Across the top front of a wafer magazine we need a member that ties two side walls together and holds the upper end of a lock rod. The walls' seats are 215.4 apart. Each wall has a slip hole for a 3 mm dowel, which must stand out 3, and two M4 screws, 6 ahead of and 6 behind the dowel at the same height.

From the point midway between the dowels, the rod (4.9 diameter) stands upright 40 to the right and 1 ahead. It slides up and out by hand, must be guided closely, and pushes forwards with up to 70 N in a bump. An M3 x 7 ball plunger from the front bears on it 0.5 above the dowels' height. The rod's knob comes to rest on the member's top, which must lie 4.5 above the dowels. The member may reach 11 below them (at the walls only 3.7, where a shoulder ends their seats), 11 ahead and 40 behind. Trays pass underneath. It is wiped with isopropanol and never greased.

A plain flat bar does this: 22 x 8 and 215.4 long, milled from 6061. Lying flat, it puts its 22 mm against the rod's forward push. The 70 N, 40 off centre, bends it with about 3.2 N·m, which stays under 10 MPa even at the rod's hole.

That hole is reamed to 5, for 0.1 of clearance on the rod. The bar is anodised, since bare aluminium would gall against a steel rod that is never greased; the reamed sizes hold after anodising. The plunger's thread runs from the front edge to the hole at mid-thickness, 10 long to the rod's centre, so the 7 mm plunger sits wholly inside the bar and can be set from the front.

Each end has two blind M4 threads, 8.4 deep in holes of 9.5, and between them a dowel seat reamed to 2.98. The dowels press in here and slip into the walls, so they place the rod's hole. But they lie on one line, and until the screws clamp it the bar can tilt about that line by 1°, through the 0.2 between its underside and the walls' shoulders. The rod binds at 0.7°, its 0.1 of clearance over the hole's 8. So tighten the screws with the rod in place, and check that it still slides freely.

The part in build123d (millimetres):

```python
"""Front bar. The origin is on its underside, 3.5 below the point midway between the dowels; the front is -Y."""

from build123d import *

SIDES = (-1, 1)
CORE = {2: 1.6, 2.5: 2.05, 3: 2.5, 4: 3.3}  # tap drills
WIDTH = 230
DEPTH = 223
PLATE = 8
GROOVE_DEEP = 0.7
SPAN = WIDTH - 2 * (PLATE - GROOVE_DEEP)  # between the walls' seats
BAR_W = 22
BAR_Y = (DEPTH - BAR_W) / 2
BAR_SCREWS = (-6, 6)
SCREW_EDGE = 4.5
FRAME_THREAD, FRAME_DRILL = 8.4, 9.5
DOWEL_D = 3
DOWEL_TIGHT = 2.98
DOWEL_REAM = 5.5
DOWEL_DRILL = 6.2
ROD_X = 40
ROD_Y = -101.5
ROD_HOLE = 5
ON_BASE = (Align.CENTER, Align.CENTER, Align.MIN)


def facing(point, normal):
    """A place whose z axis points along normal."""
    return Plane(origin=point, z_dir=normal).location


def end_threads(ys, z):
    """Blind M4 threads in both ends of a cross member."""
    with Locations(*[facing((s * SPAN / 2, y, z), (s, 0, 0)) for s in SIDES for y in ys]):
        CounterBoreHole(CORE[4] / 2, 4 / 2, FRAME_THREAD, FRAME_DRILL)


def dowel_seats(y, z):
    """Reamed blind holes in both ends of a cross member."""
    with Locations(*[facing((s * SPAN / 2, y, z), (s, 0, 0)) for s in SIDES]):
        CounterBoreHole((DOWEL_D - 0.2) / 2, DOWEL_TIGHT / 2, DOWEL_REAM, DOWEL_DRILL)


def rod_holes(xs, y, d, edge_y):
    """Upright holes for a rod, each with an M3 thread from the nearest edge."""
    with Locations(*[(x, y, PLATE) for x in xs]):
        Hole(d / 2)
    with Locations(*[facing((x, edge_y, PLATE / 2), (0, edge_y, 0)) for x in xs]):
        Hole(3 / 2, abs(edge_y - y))


with BuildPart() as bar:
    Box(SPAN, BAR_W, PLATE, align=ON_BASE)
    end_threads(BAR_SCREWS, PLATE - SCREW_EDGE)
    dowel_seats(0, PLATE - SCREW_EDGE)
    rod_holes([ROD_X], ROD_Y + BAR_Y, ROD_HOLE, -BAR_W / 2)

result = bar.part
```
